This is the fixed top of a robot sanding head, where air at up to 0.6 MPa from a 6 mm tube pushes a plunger down 8 mm. From its underside (z = 0) and the plunger's axis, it takes an 18 x 24 x 3.5 mm rod seal at z = 0; the 18 mm plunger, hollow to 14 mm, up to z = 15; four 16 mm spline nuts at x ±19.25, y ±10, up to z = 16.4, with 8 mm rods to z = 21.8; and two 13 mm springs at y ±21, with room to z = 17. A plate below has M3 threads at x and y ±22.25. The robot adapter above has M5 screws on 50 x 32 mm, 5 mm dowels at y ±16 and a 13 x 2 mm tongue along x. An M8 x 1 plug, its 13 x 3 mm head on a 1 mm sealing ring, closes the centre from above, and a 30 x 10 x 0.5 mm label goes on the -x face. The nuts pass on 7.3 N m. Room is 70 x 65 x 28 mm; 600 a year.

Nearly every feature is a hole from above or below, so the block is milled from 6061-T6 in few set-ups and anodised. It is 65 x 60 x 25.5 mm, which leaves 3.3 mm over the rod holes, or 0.8 mm where the tongue's slot cuts across their edge.

The nut bores are 16.06 mm, leaving a film for retaining compound, so the nuts can settle on their rods before it sets. A 5 mm hole joins the two bores on each side and lets air above the rods escape.

The seal sits in a 24 mm recess open at the underside, which the plate closes, so no internal groove is cut. The chamber above is 21 mm wide. A 13 mm boss hangs from its roof into the hollow plunger and gives the M8 centre plug 7 mm of thread.

Air comes from an M5 port on the front through one slanted 2 mm drilling, which passes the nearest nut bore with 1.8 mm of metal.

CAD program (build123d, mm):

```python
"""Cylinder block."""

import math
from build123d import *

SIDE = 60
HALF = SIDE / 2
OVERHANG = 5  # the block reaches this much further on +x than on -x
CORNER = 2  # cut on the upright edges
BREAK = 0.4  # cut on the mouths of the seal's and the nuts' seats
FINE_BREAK = 0.2  # cut on the mounting and dowel holes
BLOCK_H = 25.5
PLATE_H = 10.2
FRONT_MARK, LEFT_MARK = 0.5, 0.8  # depths of the 90 degree grooves that mark the tool axis; this block has only the front one
LABEL_L = 30
LABEL_W = 10
LABEL_Z = 12.5
LABEL_PLAY, LABEL_RECESS = 0.6, 0.7
TAP_DRILL = {3: 2.5, 4: 3.3, 5: 4.2}
BLOCK_CHAMFER = 1.5  # round its top and its underside
KEY_SLOT_W, KEY_SLOT_DEPTH = 13, 2.5
MOUNT_X, MOUNT_Y = 25, 16
MOUNT_D, MOUNT_THREAD, MOUNT_DRILL = 5, 7, 8.2  # M5 for the wrist adapter
DOWEL_D, DOWEL_DEPTH = 5, 6  # H7 for ISO 2338 pins
TIE_XY = 22.25
TIE_CLEAR = 3.4
TIE_BORE = 6.5
TIE_GRIP = 9  # metal under the heads of the tie screws
PLUG_D = 8
PLUG_HEAD_H = 3
SEAL_RING_T = 1
PLUG_RECESS_D, PLUG_SUNK = 15, 0.2  # the plug's head lies under the slot's floor, clear of the adapter's tongue
PLUG_RECESS_DEPTH = KEY_SLOT_DEPTH + PLUG_SUNK + PLUG_HEAD_H + SEAL_RING_T
PLUG_BOSS_D, PLUG_BOSS_H = 13, 4.2  # hangs into the hollow plunger, so that all of the plug's thread bears
CHAMBER_D, CHAMBER_DEPTH = 21, 16
CUP_D = 24
CUP_GROOVE = 4
FLOAT_PORT_X, FLOAT_PORT_Z = 14, 12
FLOAT_PORT_D, FLOAT_PORT_THREAD, FLOAT_PORT_DRILL = 5, 5.5, 7.5  # M5 air port
AIRWAY_D, AIRWAY_L, AIRWAY_X, AIRWAY_ANGLE = 2, 24, 15, 110  # drilled aslant through the port, past the spline nut to the chamber
ROD_X = 19.25
ROD_Y = 10
ROD_CLEAR, ROD_ROOM = 8.3, 22.2
NUT_D = 16
NUT_L = 25
NUT_BOND = 0.06  # the nuts are bonded in the block while they ride on the rods, so the four line themselves up
WIPER_T = 1
WIPER_LIP = 0.6
NUT_DEPTH = WIPER_LIP + WIPER_T + NUT_L + 0.1 - PLATE_H
BREATHER_D = 5  # opens both seats of a side, so that the air above the rods passes out through the felt wipers under the nuts
STOP_Y = 21
SPRING_POCKET_D = 14
SPRING_ROOM = 17.5


def polar(r, angle):
    return r * math.cos(math.radians(angle)), r * math.sin(math.radians(angle))


def four(x, y):
    return [(x, y), (-x, y), (-x, -y), (x, -y)]


def cut_corners(x0, x1):
    """Plan of a block from x0 to x1, anticlockwise."""
    return [(x0 + CORNER, -HALF), (x1 - CORNER, -HALF), (x1, CORNER - HALF), (x1, HALF - CORNER),
            (x1 - CORNER, HALF), (x0 + CORNER, HALF), (x0, HALF - CORNER), (x0, CORNER - HALF)]


FIXED_PLAN = cut_corners(-HALF, HALF + OVERHANG)
MOUNTS, TIES, RODS = four(MOUNT_X, MOUNT_Y), four(TIE_XY, TIE_XY), four(ROD_X, ROD_Y)
DOWELS, STOPS = [(0, MOUNT_Y), (0, -MOUNT_Y)], [(0, STOP_Y), (0, -STOP_Y)]
BREATHERS = [(ROD_X, 0), (-ROD_X, 0)]
DOWN = (Align.CENTER, Align.CENTER, Align.MAX)
FRONT = Plane.XZ.offset(HALF)
LEFT = Plane.YZ.offset(-HALF)


def centre_marks(*faces):
    """Sections of the V grooves on the faces named."""
    with BuildSketch() as marks:
        if "front" in faces:
            with Locations((0, -HALF)):
                RegularPolygon(FRONT_MARK, 4)
        if "left" in faces:
            with Locations((-HALF, 0)):
                RegularPolygon(LEFT_MARK, 4)
    return marks.sketch


def rims(part, radius, z):
    """The circular edges of that radius at that height."""
    return [e for e in part.edges().filter_by(GeomType.CIRCLE) if abs(e.radius - radius) < 1e-4 and abs(e.arc_center.Z - z) < 1e-4]


with BuildPart() as block:
    with BuildSketch():
        Polygon(*FIXED_PLAN, align=None)
    extrude(amount=BLOCK_H)
    chamfer(block.edges().group_by(Axis.Z)[0] + block.edges().group_by(Axis.Z)[-1], BLOCK_CHAMFER)
    extrude(centre_marks("front"), amount=BLOCK_H, mode=Mode.SUBTRACT)
    with BuildSketch(LEFT):  # recess for the label
        with Locations((0, LABEL_Z)):
            SlotOverall(LABEL_L + LABEL_PLAY, LABEL_W + LABEL_PLAY)
    extrude(amount=LABEL_RECESS, mode=Mode.SUBTRACT)
    with Locations((0, 0, BLOCK_H)):  # robot face
        Box(2 * SIDE, KEY_SLOT_W, KEY_SLOT_DEPTH, align=DOWN, mode=Mode.SUBTRACT)
        CounterBoreHole(PLUG_D / 2, PLUG_RECESS_D / 2, PLUG_RECESS_DEPTH)
        with Locations(*MOUNTS):
            CounterBoreHole(TAP_DRILL[MOUNT_D] / 2, MOUNT_D / 2, MOUNT_THREAD, MOUNT_DRILL)
        with Locations(*DOWELS):
            Hole(DOWEL_D / 2, DOWEL_DEPTH)
        with Locations(*TIES):
            CounterBoreHole(TIE_CLEAR / 2, TIE_BORE / 2, BLOCK_H - TIE_GRIP)
    chamfer(rims(block, MOUNT_D / 2, BLOCK_H), FINE_BREAK)  # mounting and dowel holes
    with BuildSketch():  # air chamber and seal groove
        Circle(CHAMBER_D / 2)
        Circle(PLUG_BOSS_D / 2, mode=Mode.SUBTRACT)
    extrude(amount=CHAMBER_DEPTH, mode=Mode.SUBTRACT)
    Hole(CHAMBER_D / 2, CHAMBER_DEPTH - PLUG_BOSS_H)
    Hole(CUP_D / 2, CUP_GROOVE)
    with Locations(*RODS):
        Hole((NUT_D + NUT_BOND) / 2, NUT_DEPTH)
        Hole(ROD_CLEAR / 2, ROD_ROOM)
    chamfer(rims(block, CUP_D / 2, 0) + rims(block, (NUT_D + NUT_BOND) / 2, 0), BREAK)
    with Locations(*BREATHERS):
        Hole(BREATHER_D / 2, NUT_DEPTH)
    with Locations(*STOPS):
        Hole(SPRING_POCKET_D / 2, SPRING_ROOM)
    with Locations(FRONT), Locations((FLOAT_PORT_X, FLOAT_PORT_Z)):
        CounterBoreHole(TAP_DRILL[FLOAT_PORT_D] / 2, FLOAT_PORT_D / 2, FLOAT_PORT_THREAD, FLOAT_PORT_DRILL)
    with Locations(Plane((AIRWAY_X, -HALF, FLOAT_PORT_Z), z_dir=(*polar(1, AIRWAY_ANGLE), 0))):
        Hole(AIRWAY_D / 2, AIRWAY_L)

result = block.part
```
